Design the lower half of a worm gearbox that turns two mops, inside a dry well in a robot's water tank. A cover closes it at the height of the worm shaft, our datum.

The motor lies across the middle: 27.7 mm diameter, 47 mm long, narrowed to 23 mm wide over the last 2 mm at each end, with 10 mm bosses out to ±26 mm. Worms 10 mm across sit at ±57 mm. Bushes 6 mm across lie from ±64.6 to ±68.6 mm.

Mop shafts stand at ±57 mm, 19.12 mm ahead. Each has a gear 32.3 mm across and 6 mm wide, a 10 × 19 × 5 bearing from -8.7 to -3.7, and below it a 10 × 16 × 4 seal. A 22 × 14 foam ring must be pressed at -13.6.

The tank's floor is at -14. Its screw posts, with 2.3 mm pilots, end at -2: at ±33 mm, 14.1 mm ahead, and at ±74.5 mm, in line. Gear force peaks at 26 N.

The bearings must hold the gear centres, so both lower bearing seats and half of each worm-shaft seat belong in one piece. I mould it in ABS, which is stable and doesn't swell in damp, and ream the two bearing seats to 18.97 mm after moulding.

There is only 0.15 mm between motor and tank floor, so the case has no floor under the motor. It is an open frame there. Its corners reach into the motor's narrowed ends and keep it from turning or sliding.

Elsewhere the walls are 1.6 mm and follow the gears closely: 34 mm rooms round the gears and a channel 13.8 mm wide for each worm. Below each gear a 22.4 mm boss holds bearing and seal, and its end presses the foam ring.

A 2 mm flange at the joint rests on the four posts. Its holes let the same screws clamp cover, case and tank together. Everything opens upward or downward from the joint, so the mould needs no slides.

The model, in CadQuery:

```python
"""Mop gearcase, placed as in the robot: z is up and -y is ahead. The worm shaft, the brief's datum, lies at y = 145.62, z = 30.3."""

import math
import cadquery as cq

SIDES = (1, -1)  # left, right
THIN = 1.6  # gearcases
THIN_COVE = 0.8
CLEAR = 3.3
TANK_Z = 14.5
TANK_WALL = 1.8
MOP_X = 57
MOP_Y = 126.5
WORM_MODULE = 1
WORM_D = 8
WORM_TEETH = 30
WORM_Z = 30.3
WORM_HELIX = math.degrees(math.asin(WORM_MODULE / WORM_D))  # the worm's lead angle, and the slant of the wheel's teeth
WORM_AXIAL = WORM_MODULE / math.cos(math.radians(WORM_HELIX))
WORM_Y = MOP_Y + (WORM_D + WORM_AXIAL * WORM_TEETH) / 2
MOP_SCREWS = [(s * x, y) for x, y in ((33, 131.5), (74.5, WORM_Y)) for s in SIDES]
MOP_BEARINGS = (21.6, 34)
MOP_SEAT = 18.97
MOPS = [(side * MOP_X, MOP_Y) for side in SIDES]
FLOOR = 23.6


def rounded_block(x, y, z, wide, deep, r, height, draft=0):
    """A block with rounded corners, drawn from z; its sides lean in by the draft."""
    return (
        cq.Workplane(origin=(x, y, z))
        .rect(wide - 2 * r, deep - 2 * r)
        .offset2D(r)
        .extrude(height, taper=draft)
    )


def discs(d, z0, z1, draft=0):
    """Round bodies on the mops' axes, d across at z0."""
    return cq.Workplane(origin=(0, 0, z0)).pushPoints(MOPS).circle(d / 2).extrude(z1 - z0, taper=draft)


def mop_case_body(z0, z1, draft=0):
    return (
        rounded_block(0, WORM_Y, z0, 140.4, 17, 1.5, z1 - z0, draft)
        .union(rounded_block(0, WORM_Y, z0, 52, 31.8, 1.5, z1 - z0, draft))
        .union(discs(37.2, z0, z1, draft))
    )


# the flange at the joint face, with its screw ears, and the body below it
case = mop_case_body(WORM_Z, WORM_Z - 2)
for x, y in MOP_SCREWS:
    dx, dy = -math.copysign(7, x), 6 * (y < WORM_Y)
    ear = (
        cq.Workplane(origin=(x + dx / 2, y + dy / 2, WORM_Z))
        .slot2D(math.hypot(dx, dy) + 7.6, 7.6, math.degrees(math.atan2(dy, dx)))
        .extrude(-2)
    )
    case = case.union(ear)
case = case.union(mop_case_body(WORM_Z - 2, FLOOR - THIN, 1))

# rooms for the worms and their wheels
for side in SIDES:
    worm_room = rounded_block(side * 45.25, WORM_Y, WORM_Z, 38.5, 13.8, 1, FLOOR - WORM_Z, 1)
    wheel_room = cq.Workplane(origin=(side * MOP_X, MOP_Y, WORM_Z)).circle(17).extrude(FLOOR - WORM_Z, taper=1)
    for room in (worm_room, wheel_room):
        case = case.cut(room.faces("<Z").edges().fillet(THIN_COVE))

# its corners key the motor
for wide, deep in ((47.6, 23.4), (43.4, 28.4)):
    case = case.cut(
        cq.Workplane(origin=(0, WORM_Y, WORM_Z)).rect(wide, deep).extrude(FLOOR - 3 - WORM_Z, taper=1)
    )

# worm shaft and screws
case = case.cut(cq.Workplane("YZ", origin=(0, WORM_Y, WORM_Z)).circle(5).extrude(27, both=True))
for side in SIDES:
    case = case.cut(cq.Workplane("YZ", origin=(side * 64, WORM_Y, WORM_Z)).circle(3).extrude(side * 4.6))
case = case.cut(cq.Workplane(origin=(0, 0, WORM_Z)).pushPoints(MOP_SCREWS).circle(CLEAR / 2).extrude(-3))

# round posts, 22.4 across at their tip
case = case.union(discs(22.4, TANK_Z + TANK_WALL + 0.4, 23, -0.6))
case = case.union(discs(22.4, MOP_BEARINGS[0] + 5, 23, -0.6))
left_roots, right_roots = [
    cq.selectors.BoxSelector(
        (x - 11.8, y - 11.8, FLOOR - THIN - 0.2), (x + 11.8, y + 11.8, FLOOR + 0.2), boundingbox=True
    )
    for x, y in MOPS
]
case = case.edges(left_roots + right_roots).fillet(THIN_COVE)

# plain seats with a lead-in; the drill's point leaves their shoulder
mouth, end = MOP_BEARINGS[0] + 5, MOP_BEARINGS[0]
drill = round(MOP_SEAT) - 0.5
bore = (
    cq.Workplane("XZ")
    .polyline(
        [
            (0, mouth),
            (MOP_SEAT / 2 + 0.3, mouth),
            (MOP_SEAT / 2, mouth - 0.3),
            (MOP_SEAT / 2, end),
            (drill / 2, end),
            (0, end - 0.3 * drill),
        ]
    )
    .close()
    .revolve(360, (0, 0, 0), (0, 1, 0))
)
for x, y in MOPS:
    case = case.cut(bore.translate((x, y, 0)))
case = case.cut(discs(16, MOP_BEARINGS[0], MOP_BEARINGS[0] - 4, 1))
case = case.cut(discs(13, 18, 15, 2))

result = case
```
